A motor's coil pack hangs from its guide by this piece, which also carries a probe arm and a glass scale at up to 80 m/s² and 6 N. Sizes in mm start from the pack's top at mid-length, on the guide's centre line; x is right, y rear. The pack has M2 threads at (-14.3, ±12) and (14.3, ±11) and 2 mm dowel holes at (17.6, ±7.5). Guide blocks 17 wide, tops at z 15.3, have M2 threads 2.5 deep at (±6, ±10). A fixed plate 19 wide passes between, top at z 7.3. Right of x 18 a fixed wall hangs down to z 3.8; its feet, right of x 9.5 and below z 6.9, can reach y ±14.8. The scale, 36 × 7.6 × 0.6, faces right at x 12.1 from y -15.5 to 20.5 and from z 9.2 to 16.8; over its last 5 at the rear, its top slopes down to z 14.2. The arm needs M2 threads at x ±6.5 and 2 mm dowels at ±3, z 17, on the front at y -15.5. Make 300 a year.

Reaching round a fixed plate from the blocks above to the pack below gives a top-hat section. It is milled from 6061 for low mass and anodised.

The legs stand 10.2 mm from the centre, 0.7 mm clear of the plate, and are 1.8 mm thick beside it. The flanges are 3.3 mm thick, and the right one passes 0.5 mm under the fixed wall. On the right, flange and leg are set back 1.3 mm at both ends, to clear the wall's feet.

The blocks bear on the left cheek. The right one stands 0.3 mm clear, so the two cannot jam the blocks between them.

The top is 3.5 mm thick with counterbores 2.5 mm deep. An M2 × 3 screw then enters the block by 2 mm of its 2.5 mm thread.

The scale rests on a shoulder in the right leg. A short tail carries the 5 mm that runs on behind the body, which saves lengthening the whole carriage.

CAD program (build123d, mm):

```python
"""Carriage."""

import math
from build123d import *

CLEAR = {2: 2.4, 2.5: 2.9, 3: 3.4}  # ISO 273 medium
PITCH = {1: 0.25, 2: 0.4, 2.5: 0.45}
TAP_DRILL = {2: 1.6, 2.5: 2.05}
RUN_OUT = 1.5  # pitches between a screw's tip and the thread's end, and again to the end of the drilled hole
DOWEL_D, DOWEL_L = 2, 5  # ISO 2338
DOWEL_PRESS = 1.98
REAM_RUN_OUT = 0.5
YOKE_T = 2.8
GAP = 15
MID_Z = YOKE_T + GAP / 2
BODY_H = 2 * YOKE_T + GAP
BLOCK_W = 17
BLOCK_H = 8
BLOCK_PITCH = 20
BLOCK_HOLES_X = 12
PACK_L, PACK_T, PACK_LEFT, PACK_RIGHT = 31, 6, -17, 20.5
FOOT_RECESS = 1.3
PACK_SCREW_X = 14.3
PACK_SCREWS = [(-PACK_SCREW_X, -12), (-PACK_SCREW_X, 12), (PACK_SCREW_X, -11), (PACK_SCREW_X, 11)]
PACK_SINK_D, PACK_SINK = 4.2, 1.8
PACK_DOWELS = [(17.6, -7.5), (17.6, 7.5)]
CARRIAGE_Z = MID_Z + PACK_T / 2
SEAT_H = BODY_H + BLOCK_H - CARRIAGE_Z
TABLE_T = 3.5
CARRIAGE_H = SEAT_H + TABLE_T
FLANGE_T = 3.3
TABLE_X, TABLE_R = 10.2, 0.5  # half the top's width, which is also the inside of the legs
LEG_X, SCALE_X = 12, 11.5
CHEEKS_X = (-BLOCK_W / 2, BLOCK_W / 2 + 0.3)  # the blocks bear on the left cheek and clear the right
SHOULDER_H, CHEEK_H, LEDGE_H = 9.2, 11.2, 16.8
LEG_SETBACK = FOOT_RECESS  # of the left leg's front, and of both ends of the right leg and flange
TABLE_SINK_D = 4.4
TABLE_SINK = 2.5
SCALE_H = LEDGE_H - SHOULDER_H
SCALE_TAIL, SCALE_TAIL_H = 5, 5
ARM_H = CARRIAGE_H - 1.8  # height of the screws on the carriage
ARM_SCREW_X = 6.5
ARM_DOWEL_X = 3
SIDES = (-1, 1)
ON_BASE = (Align.CENTER, Align.CENTER, Align.MIN)
BLOCK_SCREWS = [(sx * BLOCK_HOLES_X / 2, sy * BLOCK_PITCH / 2) for sy in SIDES for sx in SIDES]
ARM_TAP_IN = (PACK_L - BLOCK_PITCH - CLEAR[2]) / 2  # the arm's threads run out into the front counterbores
DOWEL_IN = DOWEL_L / 2


def thread_depth(d, reach):
    return reach + RUN_OUT * PITCH[d]


def drill_depth(d, reach):
    return reach + 2 * RUN_OUT * PITCH[d]


def blind_hole(d, depth, drill, drill_deep):
    """A tapped or reamed hole below z = 0, with the rest of its drilled hole and the drill's point."""
    point = drill / 2 / math.tan(math.radians(59))
    with BuildPart(mode=Mode.PRIVATE) as hole:
        with BuildSketch(Plane.XZ):
            Polygon((0, 0), (0, -drill_deep - point), (drill / 2, -drill_deep), (drill / 2, -depth), (d / 2, -depth), (d / 2, 0), align=None)
        revolve(axis=Axis.Z)
    return hole.part


def tapped_hole(d, reach):
    return blind_hole(d, thread_depth(d, reach), TAP_DRILL[d], drill_depth(d, reach))


def dowel_hole(d, reach):
    return blind_hole(d, reach, DOWEL_D - 0.2, reach + REAM_RUN_OUT)


def rounded(corners):
    """A face through corners (x, y) or (x, y, radius)."""
    with BuildSketch(mode=Mode.PRIVATE) as face:
        with BuildLine():
            Polyline(*[c[:2] for c in corners], close=True)
        make_face()
        for corner in corners:
            if len(corner) > 2:
                fillet(face.vertices().sort_by_distance((*corner[:2], 0))[0], corner[2])
    return face.sketch


def mirrored(right):
    """A whole outline from its half on the + side of the first coordinate."""
    return [*right, *[(-c[0], *c[1:]) for c in reversed(right)]]


TABLE_OUTLINE = mirrored([(TABLE_X, -PACK_L / 2), (TABLE_X, PACK_L / 2, TABLE_R)])

with BuildPart() as carriage:
    with BuildSketch(Plane.XZ):  # a top hat that straddles the guide blocks and the fixed plate
        with Locations(((PACK_LEFT + PACK_RIGHT) / 2, FLANGE_T / 2)):
            Rectangle(PACK_RIGHT - PACK_LEFT, FLANGE_T)
        Rectangle(2 * LEG_X, LEDGE_H, align=(Align.CENTER, Align.MIN))
        with Locations((SCALE_X, SHOULDER_H)):  # the scale's seat
            Rectangle(LEG_X - SCALE_X, SCALE_H, align=Align.MIN, mode=Mode.SUBTRACT)
        for (left, right), high in (((-TABLE_X, TABLE_X), CHEEK_H), (CHEEKS_X, SEAT_H)):
            with Locations((left, 0)):
                Rectangle(right - left, high, align=Align.MIN, mode=Mode.SUBTRACT)
    extrude(amount=PACK_L / 2, both=True)
    with BuildSketch(Plane.XZ.offset(-PACK_L / 2)):  # the tail behind the scale
        Polygon((TABLE_X, SHOULDER_H), (SCALE_X, SHOULDER_H), (SCALE_X, SHOULDER_H + SCALE_TAIL_H), (CHEEKS_X[1], SHOULDER_H + SCALE_TAIL_H),
                (CHEEKS_X[1], CHEEK_H), (TABLE_X, CHEEK_H), align=None)
    extrude(amount=-SCALE_TAIL)
    with BuildSketch(Plane.XY.offset(LEDGE_H)):
        add(rounded(TABLE_OUTLINE))
    extrude(amount=CARRIAGE_H - LEDGE_H)
    with Locations((0, -PACK_L / 2, FLANGE_T)):
        Box(2 * LEG_X, 2 * LEG_SETBACK, SHOULDER_H - FLANGE_T, align=ON_BASE, mode=Mode.SUBTRACT)
    with Locations(*[(0, s * PACK_L / 2, 0) for s in SIDES]):  # room for the wall's feet at either end of the travel
        Box(PACK_RIGHT, 2 * LEG_SETBACK, SHOULDER_H, align=(Align.MIN, Align.CENTER, Align.MIN), mode=Mode.SUBTRACT)
    with Locations(*[(x, y, CARRIAGE_H) for x, y in BLOCK_SCREWS]):
        CounterBoreHole(CLEAR[2] / 2, TABLE_SINK_D / 2, TABLE_SINK, TABLE_T)
    with Locations(*[(x, y, FLANGE_T) for x, y in PACK_SCREWS]):
        CounterBoreHole(CLEAR[2] / 2, PACK_SINK_D / 2, PACK_SINK)
    with Locations(*PACK_DOWELS):
        Hole(DOWEL_PRESS / 2, FLANGE_T)
    with Locations(Plane.XZ.offset(PACK_L / 2)):
        with Locations(*[(s * ARM_SCREW_X, ARM_H) for s in SIDES]):
            add(tapped_hole(2, ARM_TAP_IN), mode=Mode.SUBTRACT)
        with Locations(*[(s * ARM_DOWEL_X, ARM_H) for s in SIDES]):
            add(dowel_hole(DOWEL_PRESS, DOWEL_IN), mode=Mode.SUBTRACT)

result = carriage.part
```
